We need a plate that carries a gear reducer under a moving table and lets a fitter shift it sideways to set the mesh of pinion and rack. Datum: the reducer's axis, on the face it stands on; the rack lies toward −y.

The reducer has a 40 mm pilot, 3 high, and four M5 threads on a 52 circle, on the x and y axes. The table lies on the same face and clamps the plate with M4 screws from above at x ±26, y ±26. Two M4 set screws at x ±12 and an M3 draw screw at x 0 come in from +y at z 4, through a wall at y 49. The table has a pocket there, 48 × 12 and 7.5 deep, centred at y 43.

Guide blocks end at x −33. Between them a spine under the table, 4.5 deep, ends at x −32, from y −26.5 to 16; the plate slides along that end. A rail's top passes 11.5 below the face, from y 26 to 41. The pinion is loaded with 1100 N, 32 below the face.

The tooth force tips this plate with 1100 × 0.032 = 35 N m. Spread over screws 52 mm apart, that adds only about 340 N to each of two screws, so aluminium 6061-T6 is strong enough. What matters is that the reducer stands square. The plate is therefore milled, with its face, pilot bore and M4 threads cut in one set-up; the draw screw's M3 thread is cut from the side.

It is 64 mm wide, which brings its edge to the spine's end with no gap and clears the guide blocks by 1 mm, and 10 mm thick, which leaves 1.5 mm over the rail. One of the reducer's screws lies above that rail, so all four heads are sunk 5.5 mm from below.

A rib 40 mm long, 8 mm thick and 7 mm high stands up into the table's pocket with 2 mm free on each side. The set screws press on its outer face, and the draw screw threads into it between them, so the plate can be moved both ways and held.

The model, in CadQuery:

```python
"""Reducer seat. Its origin is the reducer's axis, on the face that carries the reducer."""

import cadquery as cq

CLEAR = {2: 2.4, 3: 3.4, 4: 4.5, 5: 5.5, 6: 6.6}
CBORE = {4: 8, 5: 9.5}
LEAD_IN = 0.5
SEAT_W = 64
SEAT_T = 10
SEAT_R = 4
SEAT_HOLES = 52
RIB_Y, RIB_T, RIB_L, RIB_H = 39, 8, 40, 7
JACK_Z = 4
SEAT_SINK = 5.5
OUT_PILOT_D = 40
OUT_PCD = 52

seat = (
    cq.Workplane("XY")
    .moveTo(0, (RIB_Y + RIB_T - SEAT_W / 2) / 2)
    .rect(SEAT_W, RIB_Y + RIB_T + SEAT_W / 2)
    .extrude(-SEAT_T)
    .edges("|Z")
    .fillet(SEAT_R)
)

rib = (
    cq.Workplane("XY")
    .moveTo(0, RIB_Y + RIB_T / 2)
    .rect(RIB_L, RIB_T)
    .extrude(RIB_H)
    .edges("|Z")
    .fillet(2)
    .faces(">Y")
    .workplane(origin=(0, RIB_Y + RIB_T, JACK_Z))
    .hole(3)
)

seat = (
    seat.faces(">Z")
    .workplane(origin=(0, 0, 0))
    .cskHole(OUT_PILOT_D, OUT_PILOT_D + 2 * LEAD_IN, 90)
    .faces(">Z")
    .workplane(origin=(0, 0, 0))
    .rarray(SEAT_HOLES, SEAT_HOLES, 2, 2)
    .hole(4)
    .faces("<Z")
    .workplane(origin=(0, 0, -SEAT_T))
    .polarArray(OUT_PCD / 2, 0, 360, 4)
    .cboreHole(CLEAR[5], CBORE[5], SEAT_SINK)
)

result = seat.union(rib)
```
